- One of two arms that hold a yoke down over a disinfectant tank on top of a robot.
- Datum: the tank's vertical axis, at the lid it stands on.
- Below: a stand with a flat side 30 mm from the axis, and M4 threads 28 and 40 mm up.
- Above: the yoke's flat end, 92 mm from the axis, with an M4 thread 231 mm up for a hand knob. Its height varies by a few millimetres with the moulded tank.
- Between: the tank, an egg whose side lies 23 mm from the axis at 53 mm up, 37 at 65, 54 at 88, 67 at 123 and 77 at 203.
- Load: 25 N from the front on a guard 371 mm up, shared by both arms.
- Disinfectant drips and mist, daily wiping.
- 400 a year.

The arm must go round the egg, so I fold a strip to follow it: up the stand, out under the belly, then steeply up to the yoke. It clears the tank by about 3 mm at the closest point, low on the belly.

Stainless 304 survives disinfectant even where the black powder coat gets scratched. The strip is laser cut from 2 mm sheet, 14 mm wide, with its edge facing front and rear, because the push comes from there. Half of 25 N × 331 mm is 4.1 N m. At the upper screw hole that gives about 65 MPa. The weakest stretch is the one under the belly: it leans 42°, so the push twists it as well. An arm on its own would take 12.5 N × (319 mm × sin 42° − 62 mm × cos 42°) = 2.1 N m of twist there. In a 14 × 2 mm strip that is about 123 MPa of shear, as hard on the steel as 210 MPa of pull, which is where 304 yields. The yoke, clamped to both arms, keeps their heads from turning and takes off about a quarter, which leaves some 165 MPa. So the arms bear the 25 N, but with little to spare, and only while both knobs are tight.

Two 4.5 mm holes at the foot keep it from turning on the stand. At the top a vertical slot, 8 × 4.5 mm, lets the yoke settle on whatever height the tank has come out at before the knob is tightened. The strip is symmetrical across its width, so one piece serves either side.

The part in FreeCAD (millimetres):

```python
"""Tank stay."""

import math

import FreeCAD as App
import Part
from FreeCAD import Vector

SIDES = (1, -1)  # left, right
CLEAR = {3: 3.4, 4: 4.5, 5: 5.5, 6: 6.6}  # ISO 273, medium
PLATE, THIN = 3, 2
BOX_Z = 569
UPPER_PILLAR_L = 85
LID_Z = BOX_Z + THIN + UPPER_PILLAR_L
LID_TOP = LID_Z + PLATE
STAND = 60
STAY_W, STAY_SCREW_ZS, KNOB_Z, YOKE_HALF = 14, (28, 40), 890, 92
FAR = 700  # beyond every piece


def slot(length, w, z):
    """An upright slot in the plane x = 0, centred on y = 0 and z."""
    r, h = w / 2, (length - w) / 2
    a, b = Vector(0, -r, z - h), Vector(0, -r, z + h)
    c, d = Vector(0, r, z + h), Vector(0, r, z - h)
    return Part.Face(Part.Wire([
        Part.LineSegment(a, b).toShape(),
        Part.Arc(b, Vector(0, 0, z + h + r), c).toShape(),
        Part.LineSegment(c, d).toShape(),
        Part.Arc(d, Vector(0, 0, z - h - r), a).toShape(),
    ]))


def outline(*corners):
    """A polygon through (x, z), or (x, z, radius) where the corner is rounded."""
    points = [Vector(c[0], 0, c[1]) for c in corners]
    bends = []
    for i, (p, c) in enumerate(zip(points, corners)):
        if len(c) == 2:
            bends.append((p,))
            continue
        r = c[2]
        back = (points[i - 1] - p).normalize()
        ahead = (points[(i + 1) % len(points)] - p).normalize()
        half = back.getAngle(ahead) / 2
        reach = r / math.tan(half)
        middle = p + (back + ahead).normalize() * (r / math.sin(half) - r)
        bends.append((p + back * reach, middle, p + ahead * reach))
    edges = []
    for bend, following in zip(bends, bends[1:] + bends[:1]):
        if len(bend) == 3:
            edges.append(Part.Arc(*bend).toShape())
        edges.append(Part.LineSegment(bend[-1], following[0]).toShape())
    return Part.Face(Part.Wire(edges))


def bent(t, *line):
    """The section of a sheet t thick along its middle line; the inner bend radius is t."""
    normal = Vector(0, -1, 0)
    points = [Vector(x, 0, z) for x, z in line]
    ways = [(b - a).normalize() for a, b in zip(points, points[1:])]
    faces = {1: [], -1: []}
    for p, before, after in zip(points, ways[:1] + ways, ways + ways[-1:]):
        mitre = normal.cross(before + after) * (1 / (1 + before.dot(after)))
        turn = before.cross(after).dot(normal)
        for s in SIDES:
            q = p + mitre * (s * t / 2)
            faces[s].append((q.x, q.z, t if s * turn > 0 else 2 * t) if abs(turn) > 1e-6 else (q.x, q.z))
    return outline(*faces[1], *reversed(faces[-1]))


foot, head, knob = (STAND + THIN) / 2, YOKE_HALF + THIN / 2, KNOB_Z - LID_TOP
section = bent(THIN, (foot, STAY_SCREW_ZS[0] - 7), (foot, 52), (66, 91), (head, knob - 25), (head, knob + 9))
stay = section.translated(Vector(0, -STAY_W / 2, 0)).extrude(Vector(0, STAY_W, 0))
for z in STAY_SCREW_ZS:
    stay = stay.cut(Part.makeCylinder(CLEAR[4] / 2, 2 * FAR, Vector(-FAR, 0, z), Vector(1, 0, 0)))
stay = stay.cut(slot(8, CLEAR[4], knob).extrude(Vector(FAR, 0, 0)))

result = stay
Part.show(result)
```
